- Passes torque from a belt pulley to a roller brush, and stays on the machine when the brush is removed.
- Datum: inner face of the inner bearing, measuring outward. Two 12 × 28 × 8 mm bearings sit at 0 and 16 mm, with a spacer between them.
- A second 8 mm spacer follows, then a pulley from 32 to 58 mm: bore 12.04, keyway for a 4 × 4 × 22 key. The belt's middle is at 41 mm.
- On the brush side, a housing lip of 24 mm bore ends at −2.5 mm.
- The brush has a hexagon socket, 17.3 mm across flats. Its mouth is at −6 mm and its floor at −23. The brush may shift 2 mm either way and lean by a degree.
- 3 N m at 430 r/min, 6 at the peak; the belt then pulls 290 N.
- Always wet. 200 a year.

The belt pulls outside the bearings. From the outer bearing's middle, at 20 mm, to the belt is 21 mm, so 290 N gives 6.1 N m. In a 12 mm shaft that is 36 MPa, and belt pretension may double it. Stainless 303 carries this, resists the water and turns well.

The spindle is turned from bar. The bearing journal is 12.006 mm, a light press, because the inner rings turn under a steady pull. Beyond 25 mm it drops to 11.98 mm so that the pulley slides on. A 4 mm keyseat, 22 mm long, is milled under the pulley's middle.

A 16 mm shoulder meets only the bearing's inner ring. Next to it, a 22 mm collar turns inside the lip with 1 mm all round and throws off water. The milled hexagon is 17 mm across flats and 16 long. It enters the socket by 14 mm, with 2 mm free at the collar and 3 at the floor; 0.3 mm of play lets the brush lean.

CAD program (build123d, mm):

```python
"""Drive spindle."""

import math
from build123d import *

PLATE_T = 4
B6001 = (12, 28, 8)
TIGHT = 0.006
SHAFT_D = 12
KEY_W = 4
KEY_L = 22
KEY_SEAT = 3.5
BEAM_Y = 641
SPINDLE_HEX = 17
SPINDLE_HEX_L = 16
DRIVE_Y = BEAM_Y + PLATE_T
PULLEY_Y, PULLEY_L = DRIVE_Y + 8, 26


def outline(points):
    """A polygon; a third number rounds that corner."""
    area = sum(a[0] * b[1] - b[0] * a[1] for a, b in zip(points, [*points[1:], points[0]]))
    with BuildSketch() as sketch:
        Polygon(*[p[:2] for p in points[:: 1 if area > 0 else -1]], align=None)
        for x, y, r in [p for p in points if len(p) > 2]:
            fillet(sketch.vertices().sort_by_distance((x, y, 0))[0], r)
    return sketch.sketch


def chamfered(points):
    """A lathe profile of (radius, z); a third number chamfers that corner."""
    result = []
    for before, point, after in zip([points[-1], *points], points, [*points[1:], points[0]]):
        if len(point) == 2:
            result.append(point)
            continue
        for other in (before, after):
            share = point[2] / math.dist(point[:2], other[:2])
            result.append((point[0] + (other[0] - point[0]) * share, point[1] + (other[1] - point[1]) * share))
    return result


def turned(points):
    return Plane.XZ * outline(chamfered(points))


def hexagon(across_flats):
    with BuildSketch() as sketch:
        RegularPolygon(across_flats / 2, 6, major_radius=False)
    return sketch.sketch


SPACER_L = PULLEY_Y - DRIVE_Y
JOURNAL_D, JOURNAL_L = B6001[0] + TIGHT, 2 * B6001[2] + SPACER_L  # two bearings and a spacer
SPINDLE_Y = DRIVE_Y - JOURNAL_L
SHOULDER_D, SPINDLE_COLLAR_D, SPINDLE_COLLAR = 16, 22, 4
SPINDLE_NOSE, SPINDLE_END = -SPINDLE_COLLAR - SPINDLE_HEX_L, PULLEY_Y + PULLEY_L - SPINDLE_Y
SPINDLE_OUTSIDE = [(10, SPINDLE_NOSE, 2), (10, -SPINDLE_COLLAR), (SPINDLE_COLLAR_D / 2, -SPINDLE_COLLAR, 0.3), (SPINDLE_COLLAR_D / 2, -1, 0.3), (SHOULDER_D / 2, -1), (SHOULDER_D / 2, 0, 0.3),
                   (JOURNAL_D / 2, 0), (JOURNAL_D / 2, JOURNAL_L), (SHAFT_D / 2 - 0.01, JOURNAL_L + 1), (SHAFT_D / 2 - 0.01, SPINDLE_END, 0.5)]


def keyseat(z):
    """For a DIN 6885 key in a 12 mm shaft, about z."""
    with BuildSketch() as seat:
        with Locations((0, z)):
            SlotOverall(KEY_L, KEY_W, rotation=90)
    return Plane.YZ.offset(KEY_SEAT) * seat.sketch


with BuildPart() as spindle:
    revolve(turned([(0, SPINDLE_NOSE), *SPINDLE_OUTSIDE, (0, SPINDLE_END)]))
    with BuildSketch(Plane.XY.offset(SPINDLE_NOSE)):
        Circle(SPINDLE_COLLAR_D / 2)
        add(hexagon(SPINDLE_HEX), mode=Mode.SUBTRACT)
    extrude(amount=SPINDLE_HEX_L, mode=Mode.SUBTRACT)
    extrude(keyseat(SPINDLE_END - PULLEY_L / 2), amount=KEY_W, mode=Mode.SUBTRACT)

result = spindle.part
```
